- A film flag beside a circuit board carries a 0.14 mm aerial wire on its sticky front. This part closes the flag's lower half over the wire.
- Datum: middle of the board's foot, x right, y up, in mm. The board's right edge is x = 10, and the board stands 0.8 proud of the flag.
- The wire comes onto the flag along the board's edge, at x = 10.14 up to y = 42, then swings outwards and crosses y = 70.5 near x = 26.
- The flag's free edge runs (11, 40), (15.5, 50.5), (15.3, 53), (16.5, 54), (28.5, 58), (32, 70.5), (32.7, 77).
- An upper cover, 0.06 thick, is already in place from y = 70.5 upwards and from x = 10.4 to the flag's edge. The joint between the two must not open.
- Later a wrapping tape comes over from the board and lands on the covers between x = 10.6 and 13. It needs an even bed, one film thick.
- Air down to -50 °C, strong sun.
- One per tracker, 20 a year.

The joint with the upper cover shapes this piece. A butt joint would leave the wire bare at the gap, so the film laps 6.5 mm over its neighbour, from y = 70.5 to 77. It is creased to step up by one film thickness between y = 69.5 and 70.

The wrapping tape must not meet that double layer. The lap therefore starts at x = 13.5, half a millimetre outside the tape's edge. Nearer the board a flat strip runs on to y = 70.3. If it stopped at y = 69, below the crease, 1.5 mm of the tape's bed would have no film in it. The 0.2 mm that remains keeps the strip from riding up on the upper cover, and the tape bridges it. A slit 0.1 mm wide, from y = 69 upwards along the lap's edge at x = 13.5, lets the strip lie flat while the lap steps up.

Its outer edge follows the flag's exactly, so no adhesive is left exposed along it and none overhangs. Its inner edge keeps 0.4 mm off the board, so the film lies flat and does not ride up the 0.8 mm step. About the first 3 mm of the wire lie in that gap, and only the wrapping tape closes over them.

The material is 0.06 mm adhesive PET with the adhesive to the back. It is laser-cut from the roll, which suits 20 a year and needs no tool for this outline.

The part in build123d (millimetres):

```python
"""Lower flag cover."""

from build123d import *

BOARD_W = 20
DIPOLE_D = 0.14  # 36 AWG, 0.127 of copper under its enamel
FLAG_TOP = 95
TAPE_T, FOLD_R = 0.06, 0.5
FLAG_FOOT = 40
LAP_FROM = 70.5
LAP_TO = 77
BOARD_TAPE_EDGE = 13
FLAG_RIM = [(11, FLAG_FOOT), (15.5, 50.5), (15.3, 53), (16.5, 54), (28.5, 58), (32, LAP_FROM), (32.7, LAP_TO), (33, 80), (31.5, FLAG_TOP), (-4, FLAG_TOP)]
LOWER_COVER = [(10.4, FLAG_FOOT), *FLAG_RIM[:7], (BOARD_TAPE_EDGE + 0.5, LAP_TO), (BOARD_TAPE_EDGE + 0.5, LAP_FROM - 1.5), (10.4, LAP_FROM - 1.5)]
# The wrapping tape's bed runs on flat, slit from the creased lap, to just short of the upper cover
BED_STRIP = [(10.4, LAP_FROM - 1.5), (BOARD_TAPE_EDGE + 0.4, LAP_FROM - 1.5), (BOARD_TAPE_EDGE + 0.4, LAP_FROM - 0.2), (10.4, LAP_FROM - 0.2)]
FIRST_LAYER = DIPOLE_D
SECOND_LAYER = DIPOLE_D + TAPE_T


def over(y, z):
    """A point in the middle of a film that lies on a face at height z."""
    return (y, z + TAPE_T / 2)


LAP_DRAPE = [over(FLAG_FOOT, FIRST_LAYER), over(LAP_FROM - 1, FIRST_LAYER), over(LAP_FROM - 0.5, SECOND_LAYER), over(LAP_TO, SECOND_LAYER)]


def film_section(drape, radii):
    """A film seen on edge: its middle line, rounded at each fold, with half the thickness to each side."""
    with BuildSketch() as section:
        with BuildLine(mode=Mode.PRIVATE) as middle:
            FilletPolyline(*drape, radius=radii)
        trace(middle.edges(), line_width=TAPE_T)
    return section.sketch


outline = LOWER_COVER
drape = LAP_DRAPE

with BuildPart() as tape:
    extrude(Plane.YZ * film_section(drape, FOLD_R), amount=2 * BOARD_W, both=True)
    with BuildSketch():
        Polygon(*outline, align=None)
    extrude(amount=BOARD_W, both=True, mode=Mode.INTERSECT)
    with BuildSketch(Plane.XY.offset(FIRST_LAYER)):
        Polygon(*BED_STRIP, align=None)
    extrude(amount=TAPE_T, dir=(0, 0, 1))

result = tape.part
```
